An empty drink can serves as a toy's roller, and this part joins a plastic hub to the can's hollow base and keeps the two concentric, without piercing the can. From the plane on which the can stands, the dome is 10.2 mm deep at the centre and 4.6 mm at a radius of 21.5 mm, from where the standing ring's inner wall runs out to 22.3 mm at the plane; the hub is 36 mm across, its back lies 2.7 mm inside the plane, and a spigot of 7 mm diameter and 4.3 mm length points inward from it. Loads stay under 1.5 N, at about 53 rpm indoors, and 50,000 are needed a year.

The joint must stick to a curved, painted can and forgive its tolerances, so it is foam with adhesive film on both faces. A flat disc would touch the dome only along its edge. Foam pressed in a shut mould takes the dome's own shape and sticks all over it.

The dome face runs out to a radius of 21.5 mm, where the standing ring's wall centres it. On the other side a flat seat lies 2.7 mm inside the standing plane. A lip 1.5 mm high surrounds it at 36.2 mm diameter and centres the hub with 0.1 mm to spare all round. The lip's mouth opens by 0.3 mm to lead the hub in.

A hole of nearly 8 mm, with 1° of draft, runs right through and clears the spigot. Between hub and dome the foam is 3.7 mm thick at the hub's edge and about 7 mm near the hole.

CAD program (CadQuery, mm):

```python
"""Base pad. Fills the can's base, whose frame it shares: its dome sticks all over, its rim is centred by the standing ring, its lip centres the hub."""

from math import atan2, cos, sin
import cadquery as cq

DRAFT = 1
LEAD_IN = 0.3
GRID = 5
BAR_D = 6.5
ARM_SPAN = 27 * GRID
CAN_L = 115.2
CAN_RING_D = 47.4
CAN_DOME = 10.2
DOME_EDGE, RING_FOOT = (CAN_RING_D / 2 - 2.2, 4.6), CAN_RING_D / 2 - 1.4  # the standing ring's inner wall
LID_DEPTH = 5
PAD_T = 5
HUB_D = 36
HUB_CENTRE_H = 7
SPIGOT_D = 7
PAD_LIP = 1.5
HUB_GAP = 1
HUB_X = ARM_SPAN / 2 - BAR_D / 2 - HUB_GAP - HUB_CENTRE_H
CAN_BASE = HUB_X - PAD_T + LID_DEPTH - CAN_L

(edge_r, edge_z), floor = DOME_EDGE, -CAN_BASE - HUB_X
lip, seat = floor - PAD_LIP, HUB_D / 2 + 0.1

# The dome is level at its top and runs down to the standing ring
dome_h = CAN_DOME - edge_z
dome_r = (edge_r**2 + dome_h**2) / (2 * dome_h)
half_angle = atan2(dome_h, edge_r)
dome_mid = (dome_r * sin(half_angle), CAN_DOME - dome_r * (1 - cos(half_angle)))

pad = (
    cq.Workplane("XZ")
    .moveTo(0, CAN_DOME)
    .threePointArc(dome_mid, DOME_EDGE)
    .lineTo(RING_FOOT + (edge_r - RING_FOOT) * lip / edge_z, lip)
    .lineTo(seat + LEAD_IN, lip)
    .lineTo(seat, floor)
    .lineTo(0, floor)
    .close()
    .revolve(360, (0, 0, 0), (0, 1, 0))
)

# Room for the hub's spigot
spigot_room = cq.Workplane("XY").circle(SPIGOT_D / 2 + 0.5).extrude(2 * CAN_DOME, taper=DRAFT)

result = pad.cut(spigot_room)
```
